One servo closes both jaws of a small gripper. The part wanted here sits on the servo's horn, swings one jaw, and drives a toothed link that swings the other jaw in mirror image.

Datum is the servo's axis. The horn is a 20 mm disc with four M3 threads; use the two, 14 apart, on a line square to the link's length; a screw head 5.6 across and 2.4 high stands in its middle. The jaw's pivot is 32 mm out, on a brass bush 4.44 in diameter made for a 3 mm link. The other toothed link turns on an axis 32 mm to the side and has module 2 teeth, 16 to the full circle, at 20°.

The link swings from 2.6° to 56° outward from straight ahead, away from that axis. The servo stalls at 0.98 N m. Fifty a year.

Lever and gear lie in one plane, so they are one piece of 3 mm sheet, aluminium 5052-H32, with the teeth cut by laser in the same pass. It is then deburred and anodised.

Equal links need equal pitch radii: half of 32 mm, or 16, which is 16 teeth of module 2. Only a swing of 53° is used, and a pitch is 22.5°, so five teeth are enough. They are centred 119° from the lever, where the mesh lies at mid-swing. A backlash of 0.3 mm allows for the laser's edge.

At stall a tooth takes at most 0.98 / 0.016 = 61 N. With a form factor of 0.3 that is 61 / (3 × 2 × 0.3) = 34 MPa, which this alloy bears easily.

The middle hole is 6.5 mm and swallows the horn's screw head. The pivot hole is drawn at its finished 4.5 mm, a running fit on the bush. That leaves only 0.06 mm of play, and a laser strays by about 0.1, so the hole is cut at 4.2 mm and reamed to size before anodising.

CAD program (CadQuery, mm):

```python
"""Driving link."""

import math
import cadquery as cq

THIN = 3
M3_HOLE = 3.2
BUSH_HOLE = 4.5
DISC_HORN_SCREW_R = 7
MODULE, GEAR_TEETH, BACKLASH, GEAR_HUB_R = 2, 16, 0.3, 11
GEAR_X = MODULE * GEAR_TEETH / 2
FINGER_LINK = 32
FINGER_SHUT = 2.6
FINGER_OPEN = 56
MESH_ANGLE = 90 + (FINGER_SHUT + FINGER_OPEN) / 2  # from a toothed link to the middle of its teeth
JAW_R = 5.3


def toward(start, length, angle):
    """The point that lies length from start, at angle."""
    return start[0] + length * math.cos(math.radians(angle)), start[1] + length * math.sin(math.radians(angle))


GEAR_SCREWS = [(0, -DISC_HORN_SCREW_R), (0, DISC_HORN_SCREW_R)]


def toothed_link(teeth, middle):
    """A link along x with a sector of involute teeth about the angle middle; each flank is one arc."""
    base, root, tip = GEAR_X * math.cos(math.radians(20)), GEAR_X - 1.25 * MODULE, GEAR_X + MODULE
    involute = lambda r: math.degrees(math.tan(a := math.acos(base / r)) - a)
    half = lambda r: math.degrees((math.pi * MODULE - BACKLASH) / 4 / GEAR_X) + involute(GEAR_X) - involute(r)
    step = 360 / GEAR_TEETH

    flanks = [[toward((0, 0), r, i * half(r)) for r in (base, GEAR_X + 0.3, tip)] for i in (-1, 1)]
    feet = [toward((0, 0), root - 1, i * half(base)) for i in (-1, 1)]
    tooth = (
        cq.Workplane("XY")
        .moveTo(*feet[0])
        .lineTo(*flanks[0][0])
        .threePointArc(flanks[0][1], flanks[0][2])
        .lineTo(*flanks[1][2])
        .threePointArc(flanks[1][1], flanks[1][0])
        .lineTo(*feet[1])
        .close()
        .extrude(THIN)
    )

    tangent = math.degrees(math.acos((GEAR_HUB_R - JAW_R) / FINGER_LINK))
    body = (
        cq.Workplane("XY")
        .moveTo(*toward((0, 0), GEAR_HUB_R, -tangent))
        .lineTo(*toward((FINGER_LINK, 0), JAW_R, -tangent))
        .threePointArc((FINGER_LINK + JAW_R, 0), toward((FINGER_LINK, 0), JAW_R, tangent))
        .lineTo(*toward((0, 0), GEAR_HUB_R, tangent))
        .threePointArc((-GEAR_HUB_R, 0), toward((0, 0), GEAR_HUB_R, -tangent))
        .close()
        .extrude(THIN)
    )

    rim = (
        cq.Workplane("XY")
        .lineTo(*toward((0, 0), root, middle - teeth * step / 2))
        .threePointArc(toward((0, 0), root, middle), toward((0, 0), root, middle + teeth * step / 2))
        .close()
        .extrude(THIN)
    )
    body = body.union(rim)
    for i in range(teeth):
        body = body.union(tooth.rotate((0, 0, 0), (0, 0, 1), middle + (i - (teeth - 1) / 2) * step))
    return body


result = (
    toothed_link(5, -MESH_ANGLE)
    .faces(">Z")
    .workplane(origin=(0, 0, 0))
    .pushPoints([(FINGER_LINK, 0)])
    .hole(BUSH_HOLE)
    .pushPoints([(0, 0)])
    .hole(6.5)
    .pushPoints(GEAR_SCREWS)
    .hole(M3_HOLE)
)
```
